Wings on this microdrone get broken and must be replaced under a microscope, each new one landing exactly where the old one was. Your part is the piece of the pitch hinge that the wing's root butts against.

Coordinates: x outward from the stroke pivot, y upward from the pitch axis. The hinge film is bonded to your face and must be free above y = −0.05, from x = 0.8 to 2.85. The wing's root is 0.05 mm thick and 0.45 mm tall, and lies in your plane. Its upper edge is at y = −0.6 from x = 1.8 outward, and it will be cut to match whatever edge you choose. A plain leaf behind the film runs on down behind the root, and the root is glued to it.

The wing beats at 400 Hz, so keep the part light. 80 a year.

Glue alone would hold the wing but wouldn't place it. Two teeth on the lower edge do that. They are 0.2 mm wide, project 0.28 mm and sit at x = 2.1 and 2.55. They fix the root along the span, and the edge between them fixes its height. They leave 0.17 mm of the root's 0.45 mm below them.

The leaf is 7075 foil, 0.05 mm thick like the root, so that the two are flush with each other. The leaf behind is 0.03 mm away, the thickness of the film and its two glue layers, and glue fills that gap at the root.

Its upper edge is straight at y = −0.05, where the film starts to bend. The lower edge is at y = −0.6 along the root and rises to −0.42 at the inner end, where no wing is attached. Windows in the card form the film's gap and the teeth before pressing, and the laser then frees the outline. Corners at the teeth have a 0.05 mm radius.

The part in FreeCAD (millimetres):

```python
"""Toothed leaf."""

import FreeCAD as App
import Part
from FreeCAD import Vector

SKIN = 0.05  # skins of the flexure laminates, and the wing frames
BEAM_R = 0.05  # inside corners as the laser leaves them
HINGE_START, HINGE_LENGTH, HINGE_GAP = 0.8, 2.05, 0.1
HINGE_END = HINGE_START + HINGE_LENGTH
LEAF_HEEL = -0.42
ROOT_START = 1.8
ROOT_TOP = -0.6
ROOT_BOTTOM = -1.05
LEAF_EDGE = [(HINGE_START, LEAF_HEEL), (ROOT_START, ROOT_TOP), (HINGE_END, ROOT_TOP)]
TOOTH = 0.2
TOOTH_DEPTH = 0.28
TEETH_X = (2.1, 2.55)

toothed = True

if toothed:
    rounded = []
    for x in TEETH_X:
        rounded += [
            (x - TOOTH / 2, ROOT_TOP),
            (x - TOOTH / 2, ROOT_TOP - TOOTH_DEPTH),
            (x + TOOTH / 2, ROOT_TOP - TOOTH_DEPTH),
            (x + TOOTH / 2, ROOT_TOP),
        ]
    lower_edge = LEAF_EDGE[:2] + rounded + LEAF_EDGE[2:]
else:
    rounded = [(ROOT_START, ROOT_TOP)]
    lower_edge = LEAF_EDGE[:2] + [(ROOT_START, ROOT_BOTTOM), (HINGE_END, ROOT_BOTTOM)]

points = [(HINGE_START, -HINGE_GAP / 2), *lower_edge, (HINGE_END, -HINGE_GAP / 2)]
outline = Part.makePolygon([Vector(x, y, 0) for x, y in points + points[:1]])
leaf = Part.Face(outline).extrude(Vector(0, 0, SKIN))

# upright edges at the rounded corners
corners = [Vector(x, y, SKIN / 2) for x, y in rounded]
edges = [e for e in leaf.Edges if any((e.CenterOfMass - c).Length < 1e-5 for c in corners)]
leaf = leaf.makeFillet(BEAM_R, edges)

result = leaf
Part.show(result)
```
